- Keeps a forklift's traction battery from sliding sideways; one stands at each side of the battery.
- The battery weighs 1,350 kg and is 1,028 mm wide, 711 mm long. It stands on a flat steel floor plate and is lowered in from above.
- Datum: the truck's centre line and the floor plate's top. The battery's side is at 514 mm, and the truck's side plate begins at 568 mm.
- Above the stop, a 3 mm guide sheet comes down to 40 mm over the floor plate. Its inner face is at 518 mm, and it needs something to stand on.
- The walls at the battery's ends are 725 mm apart.
- Side load: 0.5 g in a sharp bend, so 6.6 kN.
- Acid drips and damp are possible.
- Quantity: 120 a year.

A straight bar is enough here, so I saw it from 40 × 10 mm flat bar in S355, 600 mm long, and weld it on edge to the floor plate.

Its inner face stands at 518 mm, in line with the guide sheet, so the battery meets no step on its way down. That leaves 4 mm of play at each side. The 40 mm height brings the bar's top up to the sheet, which is welded to it.

If all 6.6 kN pressed on the top edge, the bar's root would see 6,600 × 0.04 = 264 N m. Over 600 × 10 mm that is 26 MPa. The length spreads the push over most of the tray's side and leaves about 60 mm free at each end wall. Paint protects it along with the frame.

The part in CadQuery (millimetres):

```python
"""Battery stop, the right one. x runs to the rear from the drive axle, y to the right from the truck's centre line, z up from the ground; the floor plate's top is at z = 150."""

import cadquery as cq

BELLY_Z = (135, 150)
GUIDE_Y = 518
BATTERY_X = (522, 1233)

result = (
    cq.Workplane("XY", origin=(sum(BATTERY_X) / 2, GUIDE_Y, BELLY_Z[1]))
    .box(600, 10, 40, centered=(True, False, False))
)
```
